At each end of a robot shoulder's travel, a metal dog on the arm swings toward a fixed metal stop, and something between them has to soften the blow. Both are ring segments between 57.2 and 69.8 mm from the shoulder's axis; at the end of travel 25° of arc is left between their flat ends, which overlap over 24 mm along the axis, and screw heads sweep past just beyond that overlap. Drive and weight together press with about 714 N·m, a full-speed crash brings about 190 J, after which a new one may be fitted, and with one at each end we need 300 a year.

The push is 714 N·m / 63.5 mm = 11.2 kN. Spread over the whole overlap, 12.6 x 24 mm = 302 mm², that is 37 MPa: too much for rubber, but bearable for solid PA12.

So the buffer is a plain ring segment with the same radii as its neighbours, 25° long and 24 mm high, which stays clear of the screw heads. Its flat ends lie fully against stop and dog, and one end is glued to the stop. It is symmetrical, so one shape serves both ends of travel.

In a crash it is meant to crush. At about 55 MPa it pushes back with 16.6 kN, and 190 J alone then takes 11 mm of its 28 mm length. But the weight goes on pushing: without the drive's 459 N·m, 255 N·m or 4.0 kN remains, which leaves 12.6 kN to brake and makes it 15 mm. With the drive still at full torque only 5.4 kN brakes, and 190 J would need 35 mm, more than there is. So the controller must take the drive's torque off as soon as the arm overruns its limit. This is still to be tested. Powder printing makes the solid block without a tool.

CAD program (FreeCAD, mm):

```python
"""Shoulder buffer."""

import math
import FreeCAD as App
import Part
from FreeCAD import Vector

LIMITS, OVERRUN = {"A1": (-170, 170), "A2": (-103, 83), "A3": (-134, 107), "A4": (-185, 185), "A5": (-120, 120), "A6": (-350, 350)}, 1
SECTOR_RADII = (57.2, 69.8)
DOG_HALF = 36
A2_STOP_HALF = 25
A2_BUFFER_HEIGHT = 24


def sector(r0, r1, half):
    """Part of a ring, half degrees to each side of x."""
    c, s = math.cos(math.radians(half)), math.sin(math.radians(half))
    inner, outer = (Part.Arc(Vector(r * c, -r * s, 0), Vector(r, 0, 0), Vector(r * c, r * s, 0)) for r in (r0, r1))
    outline = [
        outer.toShape(),
        Part.LineSegment(outer.EndPoint, inner.EndPoint).toShape(),
        inner.toShape(),
        Part.LineSegment(inner.StartPoint, outer.StartPoint).toShape(),
    ]
    return Part.Face(Part.Wire(outline))


def half_sweep(axis, dog=0, radius=1):
    """Half the angle that a dog of that diameter sweeps between its buffers."""
    low, high = LIMITS[axis]
    return (high - low) / 2 + OVERRUN + math.degrees(math.asin(dog / 2 / radius))


A2_BUFFER_ARC = 180 - half_sweep("A2") - DOG_HALF - A2_STOP_HALF


def stop_sector(half, height):
    return sector(*SECTOR_RADII, half).extrude(Vector(0, 0, height))


result = stop_sector(A2_BUFFER_ARC / 2, A2_BUFFER_HEIGHT)
Part.show(result)
```
